Each strut of a water-channel rig hangs on two of these, which let it turn freely while its carriages stay square to their rails. From the carriage block's face as datum, the block has a seat 12 mm wide and 4 mm deep, with an M6 thread behind it. The strut is 22 mm thick and has polymer bushes of 12.04 mm bore. On one strut their flanges, 20 mm across and 1 mm thick, lie on both sides; the other has no flanges and floats 1 mm each way. The flow loads a pin with 330 N; a fall onto the end stops may put 1,150 N on one, at the strut's middle, 12 mm from the block. Splashes reach it, and four are wanted a year.

The screw has to be tight while the strut stays free, so the pin is a shouldered sleeve that takes the clamping force itself. Strut and flanges, or strut and float, fill 24 mm. The journal is 28.2 mm long, 4 mm of it in the seat, which leaves 0.2 mm of end play under a 20 × 2 mm flange.

The journal's diameter of 11.96 mm gives 0.08 mm in the bush. A 6.6 mm hole passes the M6 screw. The pin has 0.04 mm of room in its seat, so a fall may bend it right down to its foot, 16 mm from the load: 1,150 N × 16 mm = 18.4 N m, or 121 MPa in the hollow section. Inside its chamfer the foot is a ring of 6.6 to 10.96 mm, with a section modulus of 112 mm³ on an area of 60 mm², or 1.87 mm. To keep all of it down, the screw must clamp with 330 N × 16 mm / 1.87 mm = 2.8 kN in the flow, and with 18.4 N m / 1.87 mm = 9.9 kN in a fall. A stainless M6 of class 70, tightened to 7 N m, gives about 6 kN. So the foot stays flat in the flow, but one edge of it lifts in a fall. The pin doesn't tip over, since 18.4 N m / 5.48 mm = 3.4 kN is enough to prevent that; the screw's tightness is to be checked after a fall.

Stainless 303 turns well and needs no coating that would wear in the bush. Journal, flange and hole come from one chucking, so they run true.

CAD program (build123d, mm):

```python
"""Pivot pin. Stands on the floor of the block's seat at z = 0, 4 mm behind the block's face; the screw through it clamps the pin, and leaves the strut free."""

from build123d import *

CLEAR = {3: 3.4, 4: 4.5, 5: 5.5, 6: 6.6, 8: 9, 10: 10.5, 12: 13}
LEAD_IN = 0.5
PIVOT_D, PIVOT_SEAT, PIVOT_FLANGE_D, PIVOT_FLANGE, PIVOT_PLAY, FLOAT = 12, 4, 20, 2, 0.2, 1
PIN_D = PIVOT_D - 0.04
STRUT_THICK = 22
PIVOT_LONG = PIVOT_SEAT + STRUT_THICK + 2 * FLOAT + PIVOT_PLAY
UP = (Align.CENTER, Align.CENTER, Align.MIN)


def disc(d, z0, z1, mode=Mode.ADD):
    with Locations((0, 0, z0)):
        Cylinder(d / 2, z1 - z0, align=UP, mode=mode)


with BuildPart() as pin:
    disc(PIN_D, 0, PIVOT_LONG)
    disc(PIVOT_FLANGE_D, PIVOT_LONG, PIVOT_LONG + PIVOT_FLANGE)
    chamfer([pin.edges().sort_by(Axis.Z)[k] for k in (0, -1)], LEAD_IN)
    Hole(CLEAR[6] / 2)

result = pin.part
```
